A thin signal lead leaves each finger of a robotic hand through an opening in an aluminium plate. The opening is large because the lead's plug has to pass first. Afterwards it must be closed round the lead.

- Opening: 8 × 4 mm with round ends, through a plate 5.5 mm thick.
- Lead: 1.5 mm in diameter, 2 mm from the opening's centre along its length.
- The plug is already on the lead and will not be taken off.
- Metal parts lie on both faces of the plate after assembly, and nothing may stand proud of it. Behind the opening they leave a 4 mm notch for the lead. In front they cover no more than its last 0.7 mm, at the end away from the lead; the rest is open to the gears' room.
- The lead must not touch the plate's edges. It is anchored elsewhere and does not pull here.
- Dry, indoors, near gear grease. 120 a year.

Since the plug stays on, the piece has to go over the lead from the side. It is a plug for the opening with a 1.7 mm hole and a slit from the hole to one long edge. The slit is 1.3 mm wide, slightly less than the lead, so the soft jacket squeezes through and does not fall out again.

The outline is 7.7 × 3.7 mm, which leaves 0.15 mm all round, and the thickness is 5.3 mm, 0.1 mm inside each face. Behind, the neighbouring part shuts it in. In front only the 0.7 mm lip at the far end does. Pushed toward the lead's end, the piece reaches 7.7 mm along the opening and the lip begins at 7.3 mm, so 0.4 mm holds it. A powder part can come out 0.3 mm short, which leaves 0.1 mm, and it could slip through toward the gears. So it needs a dab of silicone in the gap round it, wiped flush with the plate. The hole is concentric with the round end and keeps 1 mm of wall there.

It carries no load and is too small to be worth a mould at 120 a year. I sinter it from PA12 powder, standing on its end. A piece that comes out 0.3 mm over would be 5.6 mm thick and stand 0.1 mm proud of the plate. So each is measured, and one over 5.5 mm is rubbed down to 5.3 mm on abrasive paper; the others are used as printed.

The model, in build123d:

```python
"""Lead grommet, drawn where it sits in the finger's base: x runs through the plate, from its rear face at -23, and the opening's centre is at y = 8, z = -10.7."""

from build123d import *

BASE_REAR = -23
PLATE_T = 5.5
LEAD_HOLE, LEAD_WINDOW = (6, -10.7), (8, 4)  # the finger lead's place in the plate, at one end of a window that passes its plug
BASE_AT = (Align.CENTER, Align.CENTER, Align.MIN)


def lead_window(play=0):
    length, width = LEAD_WINDOW
    with BuildSketch() as window:
        with Locations((LEAD_HOLE[0] + (length - width) / 2, LEAD_HOLE[1])):
            SlotOverall(length - 2 * play, width - 2 * play)
    return window.sketch


with BuildPart() as grommet:
    with BuildSketch(Plane.YZ.offset(BASE_REAR + 0.1)):
        add(lead_window(0.15))
        with Locations(LEAD_HOLE):
            Circle(1.7 / 2, mode=Mode.SUBTRACT)
            Rectangle(1.3, LEAD_WINDOW[1], align=BASE_AT[1:], mode=Mode.SUBTRACT)
    extrude(amount=PLATE_T - 0.2)

result = grommet.part
```
